This is the upper half of the cuff of a powered left-hand glove. It lies over the back of the hand and wrist and carries the air fittings. 30,000 a year.

Datum: x toward the fingers, y toward the little finger, z = 0 on the cuff's outer face over the back of the hand; the skin lies 2 mm under it.

- Palm half: meets it in a plane 16 mm under the outer face at y = 0, rolled 12° about x. Only the seam on the thumb's side is sewn; the little finger's side stays open for the hand.
- Closure: a wrist flap and a palm strap, both sewn to this part.
- Front: a cloth panel joins at x = 62.
- Air manifold: stands on z = 0, held at (−11, ±4), (9, −11) and (9, 18).
- Finger actuators: start at (46.8, −28.6), (54.8, −7.4), (45.2, 13.6) and (39.8, 34.8). The middle finger's socket reaches over the panel seam, and most of its front stitches go into the panel.
- Thumb actuator: starts at (24, −47.7, −17.9), heading 34.5° toward the thumb's side and pitched down 37° and rolled 70° outward, on the ball of the thumb. Its socket crosses the side seam, and its lower front stitches go into the palm half.
- Each actuator loads its fixing with up to 0.18 N m.
- Worn on bare skin, for hands about 110 mm across at the front with the cuff on, and 63 mm at the wrist.

The cuff has to hold five actuator roots in place and still sit softly on skin. I use nylon-faced neoprene, 2 mm thick: the facing holds stitches and the foam spreads the load of the fittings.

The top is flat at z = 0 between two rounded flanks, so the manifold and the finger sockets sit level, though they overhang the flanks. The manifold does so by about 25 mm at the wrist, on the little finger's side. The little finger's socket does so by nearly half its width: its outer stitches start 3 to 4 mm above the cloth and must draw it up to the socket. The flanks stand further apart toward the knuckles, as the hand widens.

The thumb's actuator needs its own seat, low on the side and turned toward the palm. A bulge of 13 to 15 mm radius follows the ball of the thumb there. Flank and bulge curve in two directions, which a flat blank would only follow with darts, so the cloth is drawn hot over a pad in one piece, cooled on it to keep the shape, and then trimmed. It runs from x = −20 at the wrist to the panel seam at x = 62, and its lower edges end in the plane of the side seams.

CAD program (FreeCAD, mm):

```python
"""Cuff back, drawn with z = 0 in the side seams' plane. CUFF places it on the brief's datum: rolled 12 degrees about x and 16 mm down."""

import FreeCAD as App
import Part
from FreeCAD import Vector
from math import cos, radians, sin

AXIS_H = 11  # the bellows' centre line over the cloth
FOLD_PITCH = 2.6
FOLDS = 7  # from clip to clip; the clips cover the first and the last
FREE_L = FOLDS * FOLD_PITCH
SOCKET_NOSE = 6
THUMB = ((24, -47.7, -17.9), (-34.5, 37, 70), (2, 22, -22))
CUFF_T = 2
CUFF_FROM = -20
CUFF_TO = 62
SEAM_DEPTH, SEAM_ROLL = 16, 12  # the side seams' plane under the back of the hand


def pos(x, y, z):
    return App.Placement(Vector(x, y, z), App.Rotation())


def rot(axis, angle):
    return App.Placement(Vector(), App.Rotation(axis, angle))


X, Y, Z = Vector(1, 0, 0), Vector(0, 1, 0), Vector(0, 0, 1)
CUFF = pos(0, 0, -SEAM_DEPTH) * rot(X, SEAM_ROLL)
CUFF_ROWS = ((-28, -21, 6), (-10, -21, 8.5), (8, -22.2, 15), (24, -26, 27), (40, -31.5, 36.5), (58, -36.3, 42), (66, -37.8, 43))
THENAR_ROWS = ((0, -10, 17, 14.5), (0, 10, 15.6, 15), (1, 0, 15.3, 14.7), (2, 0, 13.6, 13))


def chain():
    """The frames of the thumb's socket and fixed clips on the hand, each in the sole of its foot."""
    root, (heading, pitch, roll), (fixed, aside, twist) = THUMB
    clips = [pos(*root) * rot(Z, heading) * rot(Y, pitch) * rot(X, roll)]
    for k in range(fixed):
        nose = SOCKET_NOSE if k == 0 else 0
        clips.append(clips[-1] * pos(FREE_L / 2 + nose, 0, AXIS_H) * rot(Z, aside) * rot(X, twist) * pos(FREE_L / 2, 0, -AXIS_H))
    return clips


def cuff_edges(x, thumb, little, depth):
    """The cuff's section from the thumb's seam to the little finger's, over the back."""
    flank = [SEAM_DEPTH - y * sin(radians(SEAM_ROLL)) for y in (thumb, little)]
    arcs = (thumb, flank[0], 180, 90 - SEAM_ROLL), (little, flank[1], 90 - SEAM_ROLL, 0)
    points = []
    for y, r, a0, a1 in arcs:
        angles = [radians(a) for a in (a0, (a0 + a1) / 2, a1)]
        points.append([Vector(x, y + (r - depth) * cos(a), (r - depth) * sin(a)) for a in angles])
    first, last = points
    edges = [
        Part.Arc(*first).toShape(),
        Part.LineSegment(first[2], last[0]).toShape(),
        Part.Arc(*last).toShape(),
    ]
    return edges, first[0], last[2]


def cuff_form(depth, skirt):
    """The hand with the ball of its thumb, at a depth under the cuff's outer face; it reaches past the side seams by the skirt."""
    past = Vector(0, 0, -skirt)
    sections = []
    for x, thumb, little in CUFF_ROWS:
        edges, start, end = cuff_edges(x, thumb, little, depth)
        edges += Part.makePolygon([end, end + past, start + past, start]).Edges
        sections.append(Part.Wire(edges))
    hand = Part.makeLoft(sections, True, False, False, 8)

    clips = chain()
    across = rot(Vector(1, 1, 1), 120)  # x to y, y to z, z to x
    sections = []
    for foot, x, under, r in THENAR_ROWS:
        circle = Part.Wire([Part.Circle(Vector(), Z, r - depth).toShape()])
        circle.Placement = CUFF.inverse() * clips[foot] * pos(x, 0, -under) * across
        sections.append(circle)
    thenar = Part.makeLoft(sections, True, False, False, 8)
    return hand.fuse(thenar)


def make_cuff_back():
    room = Part.makeBox(CUFF_TO - CUFF_FROM, 240, 100, Vector(CUFF_FROM, -120, 0))
    return cuff_form(0, 1).common(room).cut(cuff_form(CUFF_T, 2))


result = make_cuff_back()
Part.show(result)
```
